Please design the tyre for a child's push-along robot. The factory fits it to a hard plastic rim by hand, with no glue, and it must not creep or come off in play.

Everything is centred on the wheel's axis and mid-plane. The rim has two thin flanges 48.5 mm across, 22 mm apart over their outer faces, and four ribs between them that reach 47.6 mm. The axle stands 27.5 mm above the floor. On the outer side a 22.5 mm pulley turns in the middle of the wheel, and the tyre should hide the rim's edge there. A wheel carries under 1 N in normal play, and 35 N when a child leans on the toy. It has to grip smooth floors and roll quietly. Annual need: 200,000.

With no glue, the tyre has to hold by stretch, so it is a hollow TPE shell that wraps both flanges. Inside it is 48 mm across at the flanges, and the 48.5 mm rim keeps it slightly stretched.

The inner side has a narrow lip with a 44 mm opening. Passing a flange through it takes a stretch of 10%, which hands can manage. The outer wall comes in to 36 mm, hiding the rim's edge and leaving the pulley free.

The outside is 55 mm, set by the axle's height, and 26 mm wide, which leaves 2 mm side walls. A nearly smooth band 6.8 mm wide runs round the middle and meets the floor first, so it rolls quietly. On each side of it stand 25 lugs, 0.8 mm high.

The hollow is moulded on a one-piece core. Once the tread is free, air blows the tyre off, and its lip stretches about 15% over the core.

The part in CadQuery (millimetres):

```python
"""Tyre. A shell about Z: the side wall is on +Z, a narrow lip on -Z. One pitch of the tread is drawn and repeated."""

import math
import cadquery as cq

EDGE = 0.6  # radius at the lip's opening
LEAD_IN = 0.4
TYRE, TYRE_WIDE, TYRE_MOUTH, TYRE_LIP = 55, 26, 36, 44
BAND, BAND_RIBS, BAND_RIB_DEEP = 6.8, 200, 0.1
LUGS, LUG_HIGH, LUG_REACH, LUG_ROOT, LUG_TIP = 25, 0.8, 11.7, 5.5, 3.2
CROWN, TYRE_SHOULDER = 1.5, 2.6
TYRE_HOLLOW = 1.2  # its inside follows the crown
WALL_RING, WALL_RING_WIDE, WALL_RING_DEEP = 43, 0.8, 0.2  # a fine groove round the side wall
RIM = 48
RIM_WIDE = 22


def both_sides(half):
    return half + [(-x, y) for x, y in reversed(half)]


def crown(z):
    """The radius over the lugs, z from the tyre's middle."""
    return TYRE / 2 - 0.15 - CROWN * (z / (TYRE_WIDE / 2)) ** 2


def casing(drop, angle):
    """The tyre's section, with its tread drop below the tops of the lugs, revolved through an angle centred on +X."""
    half, wall, edge = TYRE_WIDE / 2, RIM_WIDE / 2, crown(TYRE_WIDE / 2) - drop
    section = (
        cq.Workplane("XY")
        .moveTo(edge, -half)
        .threePointArc((crown(0) - drop, 0), (edge, half))
        .lineTo(TYRE_MOUTH / 2, half)
        .lineTo(TYRE_MOUTH / 2, wall)
        .lineTo(RIM / 2, wall)
        .threePointArc((RIM / 2 + TYRE_HOLLOW, 0), (RIM / 2, -wall))
        .lineTo(TYRE_LIP / 2, -wall)
        .lineTo(TYRE_LIP / 2, -half)
        .close()
    )
    outline = cq.Sketch().face(section.val())
    if drop:
        for r, z, radius in (
            (edge, half, TYRE_SHOULDER),
            (edge, -half, TYRE_SHOULDER - 0.6),
            (TYRE_MOUTH / 2, half, 1.5),
            (TYRE_LIP / 2, -half, EDGE),
        ):
            corner = cq.selectors.NearestToPointSelector((r, z, 0))
            outline = outline.vertices(corner).fillet(radius).reset()
        outline = (
            outline.push([(WALL_RING / 2, half)])
            .ellipse(WALL_RING_WIDE / 2, WALL_RING_DEEP, mode="s")
            .reset()
        )
    return (
        cq.Workplane("XZ")
        .placeSketch(outline)
        .revolve(angle, (0, 0, 0), (0, 1, 0))
        .rotate((0, 0, 0), (0, 0, 1), -angle / 2)
    )


def tread_lug():
    """One rounded lug on +X, from the band toward +Z."""
    root = BAND / 2 - 0.3
    points = both_sides([(LUG_ROOT / 2 + 0.25, root), (LUG_ROOT / 2, root + 1.2), (LUG_TIP / 2, LUG_REACH)])
    outline = (
        cq.Sketch()
        .polygon(points + points[:1])
        .vertices(">>Y[1]")
        .fillet(1)
        .reset()
        .vertices(">Y")
        .fillet(LUG_TIP / 2 + 0.1)
        .reset()
    )
    return (
        cq.Workplane("YZ", origin=(RIM / 2 - 1, 0, 0))
        .placeSketch(outline)
        .extrude(TYRE - RIM)
        .intersect(casing(0, 60))
        .faces(">X")
        .edges("not <Z")
        .fillet(LEAD_IN)
    )


def polar(r, degrees):
    return (r * math.cos(math.radians(degrees)), r * math.sin(math.radians(degrees)))


pitch, flanks, under = 360 / LUGS, 2 * BAND_RIBS // LUGS, RIM / 2 + TYRE_HOLLOW + 0.5
one_lug = tread_lug()
ribs = [polar(TYRE / 2 - BAND_RIB_DEEP * (k % 2), pitch * (k / flanks - 0.5)) for k in range(flanks + 1)]
band = (
    cq.Workplane("XY")
    .polyline(ribs + [polar(under, pitch / 2), polar(under, -pitch / 2)])
    .close()
    .extrude(BAND / 2, both=True)
)
sector = (
    casing(LUG_HIGH, pitch)
    .union(band)
    .union(one_lug)
    .union(one_lug.rotate((0, 0, 0), (1, 0, 0), 180))
)


def is_skin(face):
    """Whether a face lies between the two cut ends of the sector."""
    centre = face.Center()
    return abs(math.degrees(math.atan2(centre.y, centre.x))) < pitch / 2 - 0.1


skin = sector.faces().filter(is_skin).vals()
turns = [cq.Location((0, 0, 0), (0, 0, 1), k * pitch) for k in range(LUGS)]
shell = cq.Shell.makeShell([face.moved(turn) for turn in turns for face in skin])

result = cq.Workplane(obj=cq.Solid.makeSolid(shell).fix()).clean()
```
